When the breaker interrupts a fault of up to 50 kA, hot ionised gas rises out of an arc chute above each pole. We need the lid that keeps the chute down and lets the gas out upward.

Measure from the centre of the chute's opening in the case's flat top. The opening is 74 mm wide and 86 mm from front to rear. The chute's two side walls end level with the case's top, 33 to 35.5 mm left and right of centre. On the centreline the case has two holes, 3.4 mm across and 10.5 mm deep, 49 mm in front and 49 mm behind.

The poles stand at 85 mm pitch, each with its own lid. A fixed baffle passes 8 mm above the case as the breaker slides out; it is notched on the centreline for anything up to 11 mm wide and 12 mm above the case. Beside the outer poles it comes down to 1 mm above the case, from 42.5 mm outside their centres. The steel splitters end 15 mm below the case's top.

We build 3,000 breakers a year, so 9,000 lids.

Hot, conducting gas rules out metal, which the arc could strike to, and thermoplastics, which would soften. BMC, a glass-filled polyester, insulates and doesn't melt. It is compression moulded from a weighed charge.

The lid is 82 × 110 mm, so neighbours stand 3 mm apart and each overlaps its opening by 4 mm at the sides and 12 mm at the ends. Its 7 mm thickness passes 1 mm below the baffle.

Sixteen slots let the gas out, in two columns of eight. Each is 26 × 4.5 mm underneath and about 25.5 × 4 mm on top, which gives some 1,600 mm² of outlet. The columns end 28.5 mm from the centre, so solid material bears on the chute's walls and keeps them down.

A 5 mm spine separates the columns. It doesn't prop the bars between slots: it is as slender as they are and itself spans 67.5 mm, so the middle bars bend almost as if they spanned the full 57 mm. What it does is help the two 12.5 mm sides to carry the lid between its screws, 98 mm apart. That is the weak direction. Each 0.1 MPa of gas pressure lifts the lid with some 475 N and bends it with 475 / 2 × (49 − 21.5) = 6,500 N mm, which is 27 MPa in the 30 mm of material beside the slots. BMC breaks at about 80 MPa, so the lid breaks at some 0.3 MPa. Mouldings vary and the slots' corners weaken them, so we allow half: the breaking test at 50 kA has to show that the gas under the lid stays below 0.15 MPa.

Two 4.6 mm holes on the centreline take 4.2 mm thread-forming screws, whose heads pass the baffle's notches. The outside and the slots have 2° of draft. Straight screw holes would grip their pins, so these have 0.5°, from 4.6 mm on top to 4.7 mm underneath.

The model, in build123d:

```python
"""Chute cover. The centre of the chute's opening in the case's top lies at x = 0, y = 221, z = 425; y runs to the rear and z up."""

from math import radians, tan
from build123d import *

ADD = Mode.ADD
CUT = Mode.SUBTRACT
BOTH = (-1, 1)
DRAFT = 0.6  # degrees, where a call gives no draft of its own; this part's calls give 2, or 0.5 for the screw holes
CLEAR = {3: 3.4, 4: 4.5, 5: 5.5, 6: 6.6, 8: 9, 10: 11, 2.9: 3.2, 3.5: 4, 4.2: 4.6, 4.8: 5.3}
CASE_TOP = 425
LINE_SEAT = 264
CHUTE_Y = (178, LINE_SEAT)
CHUTE_SCREW_Y = (172, 270)


def level(z):
    return Plane.XY.offset(z)


def grown(area, by):
    return area[0] - by, area[1] + by, area[2] - by, area[3] + by


def around(centre, width, height):
    return centre[0] - width / 2, centre[0] + width / 2, centre[1] - height / 2, centre[1] + height / 2


def field(u0, u1, v0, v1, r=0, mode=ADD):
    """A rectangle by its edges; with r it is rounded, up to a slot or a disc."""
    width, height = abs(u1 - u0), abs(v1 - v0)
    with Locations(((u0 + u1) / 2, (v0 + v1) / 2)):
        if r <= 0:
            Rectangle(width, height, mode=mode)
        elif 2 * r < min(width, height) - 0.01:
            RectangleRounded(width, height, r, mode=mode)
        elif abs(width - height) < 0.01:
            Circle(width / 2, mode=mode)
        else:
            SlotOverall(max(width, height), min(width, height), rotation=90 * (height > width), mode=mode)


def pegs(plane, d, depth, *centres, draft=0, mode=ADD):
    """Round features from a plane, along its normal (against it for a negative depth), narrowing by the draft."""
    far = d / 2 - abs(depth) * tan(radians(draft))
    with Locations(*[plane.location * Pos(*c, depth / 2) * Rot(180 * (depth < 0), 0, 0) for c in centres]):
        Cone(d / 2, far, abs(depth), mode=mode) if draft else Cylinder(d / 2, abs(depth), mode=mode)


def holes(plane, d, depth, *centres, draft=0):
    pegs(plane, d, depth, *centres, draft=draft, mode=CUT)


def drafted(plane, area, depth, r=0, draft=DRAFT, root=0, mode=ADD):
    """A block or pocket from a plane, narrowing by the draft; r rounds its corners and root the edges of its far end."""
    lean = abs(depth) * tan(radians(draft))
    with BuildSketch(plane, mode=Mode.PRIVATE) as near:
        field(*area, r)
    with BuildSketch(plane.offset(depth), mode=Mode.PRIVATE) as far:
        field(*grown(area, -lean), r and r - lean)
    body = loft([near.sketch, far.sketch], ruled=True, mode=Mode.PRIVATE)
    add(body.fillet(root, body.faces().sort_by(Axis(plane.origin, plane.z_dir * depth))[-1].edges()) if root else body, mode=mode)


with BuildPart() as cover:
    drafted(level(CASE_TOP), (-41, 41, CHUTE_SCREW_Y[0] - 6, CHUTE_SCREW_Y[1] + 6), 7, r=4, draft=2)
    for k in range(8):
        for s in BOTH:
            drafted(level(CASE_TOP), around((s * 15.5, CHUTE_Y[0] + 11.5 + 9 * k), 26, 4.5), 7, r=1.5, draft=2, mode=CUT)
    holes(level(CASE_TOP), CLEAR[4.2] + 0.12, 7, *[(0, y) for y in CHUTE_SCREW_Y], draft=0.5)  # 4.6 on top

result = cover.part
```
